In a toy's gearbox, a coil spring keeps a slipping clutch closed. This part is the spring's upper abutment on the shaft and turns with it.
- Shaft: steel, stepping from 2.5 down to 2 mm. The step is the datum, and the 2 mm end, knurled from 0.3 to 3 mm above it, runs on upward.
- Spring: 4.1 mm outside, 2.9 inside, pressing upward from the step with up to 16 N when the clutch slips.
- Gearbox lid: a fixed bearing boss, 3.2 mm above the step.
- It must go on by hand press, without a gauge.
- Two in each toy, 200,000 a year.

The spring pushes this ring away from the step, so only its grip on the shaft holds it. I mould it in acetal, which is springy enough for a press fit and slides well should it ever touch the lid.

The bore is 1.92 mm on a 2 mm shaft, and the ring is 3 mm long, so it covers the whole knurl. It is pressed down until it stops on the step, which sets the spring's length by itself. If it creeps, the lid catches it after 0.2 mm.

An outside of 4.8 mm covers the spring's end with 0.35 mm to spare and leaves a wall of 1.4 mm round the bore. Small lead-ins at both ends let it start straight, and either end may go first.

The model, in build123d:

```python
"""Collar."""

from build123d import *

LEAD_IN = 0.3
SHAFT_END_D = 2
PRESS, HUB_LEAD = 0.08, 0.15  # of a shaft in a moulded hub; the lead-in of a hub that stops on a step
COLLAR_D = 4.8
COLLAR_H = 3


def turned(profile, plane=Plane.XY):
    """A profile (r, height) revolved about a plane's z."""
    return Solid.revolve(Face(Wire.make_polygon([(r, 0, z) for r, z in profile])), 360, Axis.Z).moved(Location(plane))


def bore(d, z0, z1, at=(0, 0), lead=LEAD_IN):
    """A through hole with a lead-in at each end."""
    r = d / 2
    return turned([(0, z0 - lead), (r + 2 * lead, z0 - lead), (r, z0 + lead), (r, z1 - lead), (r + 2 * lead, z1 + lead), (0, z1 + lead)], Plane((*at, 0)))


def cut(*tools):
    add(list(tools), mode=Mode.SUBTRACT)


with BuildPart() as part:
    Cylinder(COLLAR_D / 2, COLLAR_H, align=(Align.CENTER, Align.CENTER, Align.MIN))
    cut(bore(SHAFT_END_D - PRESS, 0, COLLAR_H, lead=HUB_LEAD))

result = part.part
```
